In a drone's winch, a slider lays the rope evenly by moving its outlet along the drum. It runs on two 10 mm ground rods and is moved by a lead-screw nut of 14 mm outside diameter; seen along the rods, which lie 85 mm below the axis of a drum of 139 mm, the rods are at y = 26 and −41 mm, the nut at y = −26, and an M12 rope outlet stands upright at y = 0. Side plates 122 mm apart, with screw bushes that stand 1 mm proud of them, leave room for its 96 mm of travel, the rope pulls the outlet sideways with 350 N and down with 216 N at full load, the air is damp, and 2,000 are needed a year.

Four parallel or square holes in a small block don't justify a die at 2,000 a year. I saw it from 6061 flat bar, then drill and ream it.

Length along the rods is what the plates allow: 122 − 96 = 26 mm. I take 22 mm, which leaves 2 mm to the plates and 1 mm to the screw bushes at each end of travel. Even if one rod took the whole side pull, the pressure in its two 10 mm long bushes (see below) would be 350 / (10 × 20) = 1.75 MPa.

The block is 86 mm wide and 20 mm high. It stands 5.5 mm clear of the drum. Plain 10.1 mm holes for the rods won't do: dry aluminium galls on steel, and its friction of about 0.5 is well over the 22 / (2 × 52) = 0.21 at which the block can wedge on the rod that lies 52 mm from the nut. So these two holes are reamed to 12 mm H7 for PTFE-lined bronze bushes 10 × 12 × 10, one pressed in flush at each end; they run at about 0.1, and leave 4 mm of metal above and below and 2 mm beside the nut's hole. The nut's hole is reamed to 13.97 mm for a press fit. The outlet's M12 thread goes right through between the rods, so the rods carry most of its pull and the nut and screw little.

The part in FreeCAD (millimetres):

```python
"""Rope carriage. X runs along the rods and Z up; the origin is on the outlet's axis at the height of the rods, 85 mm below the drum's axis."""

import FreeCAD as App
import Part
from FreeCAD import Vector

DOWN = Vector(0, 0, -1)
RIGHT = Vector(1, 0, 0)
GUIDE_SPAN = 26
CARRIAGE = (22, 86, 20)
ROD_D, ROD_YS = 10, (26, -41)  # two rods carry the rope's pull on the guide, and the lead screw between them only moves it

CARRIAGE_Y = sum(ROD_YS) / 2
CARRIAGE_BORES = [Part.makeCylinder(13.97 / 2, CARRIAGE[0] + 1, Vector(-CARRIAGE[0] / 2, -GUIDE_SPAN, 0), RIGHT),
                  *[Part.makeCylinder((ROD_D + 2) / 2, CARRIAGE[0] + 1, Vector(-CARRIAGE[0] / 2, y, 0), RIGHT) for y in ROD_YS],  # H7, for lined bushes 10 x 12 x 10
                  Part.makeCylinder(12 / 2, CARRIAGE[2] + 4, Vector(0, 0, CARRIAGE[2] / 2), DOWN)]  # M12 tap


def make_rope_carriage():
    corner = Vector(-CARRIAGE[0] / 2, CARRIAGE_Y - CARRIAGE[1] / 2, -CARRIAGE[2] / 2)
    carriage = Part.makeBox(*CARRIAGE, corner)
    return carriage.cut(CARRIAGE_BORES)


result = make_rope_carriage()
Part.show(result)
```
